Four of these make a cross that carries the rings at the mouth of a cryopump and takes their heat to a copper shield at about 80 K. 4,800 a year.

Measure from the cross's centre. Each rod is pushed inwards through 5.6 mm holes in a cup and five rings, to which it has to be joined for good; the four meet at the centre, 90 degrees apart. At 91 mm stands a copper lug with an M3 thread. Its face lies 1.25 mm below the rod's axis. The shield's wall is at 97 mm.

Up to 2.5 W flows out along each rod, entering 40 mm from the screw on average. The rings may be 15 K warmer than the shield at most. High vacuum, no plating that gives off vapour. The cross is unscrewed for service.

Heat decides the material: OFHC copper, about 500 W/m·K at this temperature. A 5.5 mm rod slides through the 5.6 mm holes and leaves a thin gap for solder. Its 23.8 mm² gives 2.5 x 0.04 / (500 x 23.8e-6) = 8.4 K of drop, and the thinner end adds about 1 K.

The piece is sawn from stock rod. The inner end gets two 45 degree mitres, so that four rods close up at the centre, with the point cut back 0.5 mm. At the outer end two flats leave a 2.5 mm tongue, 10 mm long, which lies flat on the lug. It has a 3.4 mm hole at 91 mm. The rod ends at 95.5 mm, 1.5 mm short of the wall. Nickel plating keeps the copper bright.

CAD program (build123d, mm):

```python
"""Array rod."""

from collections import namedtuple
from math import cos, radians, sin
from build123d import *

Holes = namedtuple("Holes", "kind d depth places along", defaults=[(0, 0, -1)])  # kind: drill, flat, ream, bore or tap
ON_FLOOR = (Align.CENTER, Align.CENTER, Align.MIN)
PIPE_8, PIPE_4, PIPE_38 = 9.73, 13.16, 16.66  # R1/8, R1/4 and R3/8 pipe threads, which taper and seal on PTFE tape: drawn parallel
PITCH = {3: 0.5, 4: 0.7, 5: 0.8, 6: 1, 8: 1.25, 20: 1.5, PIPE_8: 0.907, PIPE_4: 1.337, PIPE_38: 1.337}


def polar(r, angle, z=0):
    return (r * cos(radians(angle)), r * sin(radians(angle)), z)


def grid(xs, ys, zs):
    return [(x, y, z) for x in xs for y in ys for z in zs]


ROD_D, ROD_LENGTH, ROD_FLAT, ROD_END, ROD_CIRCLE, ROD_TIP = 5.5, 95.5, 2.5, 10, 182, 0.5
ROD_HOLES = [Holes("drill", 3.4, ROD_FLAT, [(ROD_CIRCLE / 2, 0, ROD_FLAT / 2)])]


def drill(table):
    """Cuts a table of holes in the part being built; a tap drill runs three pitches past its thread."""
    for row in table:
        with Locations(*[Plane(p, z_dir=row.along).location for p in row.places]):
            Cylinder(row.d / 2, row.depth, align=ON_FLOOR, mode=Mode.SUBTRACT)
            if row.kind == "tap":
                Cylinder(round(row.d - PITCH[row.d], 1) / 2, row.depth + 3 * PITCH[row.d], align=ON_FLOOR, mode=Mode.SUBTRACT)


with BuildPart() as rod:
    with BuildSketch(Plane.YZ.offset(ROD_TIP)):
        Circle(ROD_D / 2)
    extrude(amount=ROD_LENGTH - ROD_TIP)
    for side in (-45, 45):  # mitres, where the four rods meet
        split(bisect_by=Plane((0, 0, 0), z_dir=polar(1, side)))
    with Locations(*grid([ROD_LENGTH], [0], [-ROD_FLAT, ROD_FLAT])):
        Box(2 * ROD_END, 2 * ROD_D, ROD_FLAT, mode=Mode.SUBTRACT)
    drill(ROD_HOLES)

result = rod.part
```
